In a small planetary gear, each of three planets turns on a pin that stands out from one side of a disc. Distances run outward from the disc's front.

- Disc: steel, 6 mm thick, with a 6 mm hole at radius 18. Nothing may stand out at its back, where another part runs 0.5 mm away.
- Planet: 8 mm wide, 19.6 mm at the tooth roots, on a drawn-cup needle bearing 8 × 12 × 8 whose needles run directly on the pin.
- A shim, 14 mm across and 0.5 thick, lies between disc and planet.
- The planet must be kept on, with slight end play.
- Load: 620 N at peak, across the pin at the planet's middle.
- A cover lies at 12.5.
- Semi-fluid grease.
- 1,800 a year.

The needles use the pin as their inner race, so it needs a hard, ground surface over a tough core: 16MnCr5, turned, case hardened and ground.

The race is 8 mm across and 8.7 mm long, which leaves the shim and the planet 0.2 mm of end play. A 14 mm head, 1.5 mm thick, keeps the planet on without a circlip, and ends at 10.2 mm, clear of the cover. Because of the head, the pin has to go in through its planet.

The stud is 6.03 mm, pressed into the 6 mm hole until the race's shoulder meets the disc. It is 5.7 mm long and ends 0.3 mm inside the back face. The chamfer asked for below lets the hole grip the stud only from 0.3 mm below the shoulder. The peak load acts 4.9 mm from there and bends the stud by 620 × 4.9 / 21.2 = 143 MPa, which the steel carries easily.

The inner corners at the shoulder and under the head have a 0.2 mm radius. No grinding wheel leaves them sharp, and a sharp corner in hardened steel invites cracks. On a square-edged hole the radius would hold the shoulder up to 0.2 mm off the disc, so the disc's designer is asked for a 0.3 mm chamfer at the hole's front. The shoulder then seats on a ring from 6.6 to 8 mm across.

CAD program (FreeCAD, mm):

```python
"""Input pin. It is pressed through its planet into the carrier, down to the shoulder; its head keeps the planet on."""

import math

import FreeCAD as App
import Part
from FreeCAD import Vector

DOWEL_TIGHT = 0.03
SHIM, SHIM_RIM, PLANET_FLOAT = 0.5, 3, 0.1  # DIN 988
STUD_D = 6
STUD_HEAD = 1.5
GRIND_R = 0.2  # left by the wheel in both inner corners; the disc's hole needs a 0.3 chamfer to clear it
DISC_T = 6
NEEDLE_BEARING_BORE = 8  # shaft diameter, inside the needles
NEEDLE_BEARING_L = 8  # width


def section(*corners):
    """Half section of a round piece from square (diameter, z) corners. A third number chamfers the corner, or rounds it if negative."""
    points = [Vector(d / 2, 0, z) for d, z, *_ in corners]
    ends, cuts = [], []
    for i, (d, z, *edge) in enumerate(corners):
        p = points[i]
        if not edge:
            ends.append((p, p))
            cuts.append(None)
            continue
        size = abs(edge[0])
        back = (points[i - 1] - p).normalize()
        ahead = (points[(i + 1) % len(points)] - p).normalize()
        start, end = p + back * size, p + ahead * size
        ends.append((start, end))
        if edge[0] > 0:
            cuts.append(Part.LineSegment(start, end).toShape())
        else:
            middle = p + (back + ahead) * (size * (1 - math.sqrt(0.5)))
            cuts.append(Part.Arc(start, middle, end).toShape())

    edges = []
    for i, cut in enumerate(cuts):
        edges.append(Part.LineSegment(ends[i - 1][1], ends[i][0]).toShape())
        if cut:
            edges.append(cut)
    return Part.Face(Part.Wire(edges))


stud, race, head, reach = STUD_D + DOWEL_TIGHT, NEEDLE_BEARING_BORE, NEEDLE_BEARING_BORE + 2 * SHIM_RIM, SHIM + NEEDLE_BEARING_L + 2 * PLANET_FLOAT
pin = section((0, 0.3 - DISC_T), (stud, 0.3 - DISC_T, 0.3), (stud, 0, -GRIND_R), (race, 0), (race, reach, -GRIND_R), (head, reach), (head, reach + STUD_HEAD, 0.3),
              (0, reach + STUD_HEAD)).revolve(Vector(0, 0, 0), Vector(0, 0, 1), 360)

result = pin
Part.show(result)
```
